A five-phase stepper motor of 500 steps a turn has two rotor cores, one on each side of an axially magnetised ring, and each is built from 24 of these sheets and an end sheet. The sheet fits a shaft seat, 12.54 mm over its straight knurl, with a flat 5.62 mm from the axis and turns in a 35 mm stator bore with a gap of 0.05 mm, facing teeth 0.8 mm wide at a pitch of 7.2°; the teeth of the two cores must stand half a pitch apart, though both use the same sheet. Each sheet passes 0.016 N·m to the shaft, the field alternates at up to 833 Hz, the sheets must stay together while a core is pressed on, and the need is 1,440,000 a year.

The 7.2° pitch gives 50 teeth, and five phases divide each pitch into ten steps, which makes the 500. The sheet is 0.5 mm M400-50A, stamped, to keep losses down at 833 Hz.

Once ground, the teeth are 0.8 mm wide at the tip, as in the stator, and 1 mm deep. Their flanks lean 12°, so the root is 1.2 mm wide where it carries the most flux. The outside is stamped at 35.1 mm and ground to 34.9 mm once the cores are on the shaft, which takes 0.1 mm off each side. Stamped at 34.9 mm, the sheets would leave the wheel nothing to take off, and truing them would open the gap past 0.05 mm. The end sheet's designer is asked for the same 35.1 mm, as it is ground with the rest of the core.

One die has to serve both cores, so the bore's flat does the indexing. The nearest tooth stands 1.8° from the flat's middle. Turn the core over and that tooth stands 1.8° to the other side: 3.6° apart, half a pitch.

The bore is 12.5 mm, 0.02 mm tight on each side, so the seat's knurl bites in and carries the torque; the flat only sets the angle. Four pegs, 2 mm across on an 11 mm radius, lock each sheet to the next, well clear of bore and teeth.

CAD program (build123d, mm):

```python
"""Rotor lamination."""

from functools import cache
from math import cos, radians, sin, tan
from build123d import *

SHEET = 0.5
ROTOR_TEETH = 50
TOOTH_PITCH = 360 / ROTOR_TEETH
BORE_D, AIR_GAP = 35, 0.05
ROTOR_D = BORE_D - 2 * AIR_GAP  # as ground
GRIND_STOCK = 0.1  # left on each side of the stamped sheet, and ground off once the cores are on the shaft
ROTOR_TOOTH_W, ROTOR_TOOTH_H, ROTOR_FLANK = 0.8, 1, 12  # the teeth widen toward their roots, where they carry the most flux
CORE_BORE = 12.5
CORE_FLAT = 5.6
TOOTH_TURN = TOOTH_PITCH / 4  # from the flat's middle: a core that is turned over stands half a pitch from the other
PEG_D, PEG_H, PEG_GRIP = 2, 0.25, 0.02  # half-sheared pegs lock each sheet to the next
ROTOR_PEG_R = 11
ROTOR_PEGS = 4


def polar(radius, angle):
    return radius * cos(radians(angle)), radius * sin(radians(angle))


BASE = (Align.CENTER, Align.CENTER, Align.MIN)
ROTOR_PEG_PLACES = [polar(ROTOR_PEG_R, 360 * k / ROTOR_PEGS) for k in range(ROTOR_PEGS)]


@cache
def rotor_bore():
    with BuildSketch() as bore:
        Circle(CORE_BORE / 2)
        with Locations((0, CORE_FLAT)):
            Rectangle(CORE_BORE, CORE_BORE, align=(Align.CENTER, Align.MIN), mode=Mode.SUBTRACT)
    return bore.sketch


@cache
def rotor_blank(outside=ROTOR_D):
    height = 3 * ROTOR_TOOTH_H
    with BuildSketch() as blank:
        Circle(ROTOR_D / 2 - ROTOR_TOOTH_H)
        with PolarLocations(ROTOR_D / 2, ROTOR_TEETH, 90 + TOOTH_TURN):
            Trapezoid(ROTOR_TOOTH_W + height * tan(radians(ROTOR_FLANK)), height, 90 - ROTOR_FLANK, rotation=-90)
        Circle(outside / 2, mode=Mode.INTERSECT)
        add(rotor_bore(), mode=Mode.SUBTRACT)
    return blank.sketch


blank = rotor_blank(ROTOR_D + 2 * GRIND_STOCK)
places = ROTOR_PEG_PLACES

with BuildPart() as sheet:
    extrude(blank, amount=SHEET)
    with Locations(*places):
        Cylinder(PEG_D / 2, PEG_H, align=BASE, mode=Mode.SUBTRACT)
        with Locations((0, 0, SHEET)):
            Cylinder((PEG_D + PEG_GRIP) / 2, PEG_H, align=BASE)

result = sheet.part
```
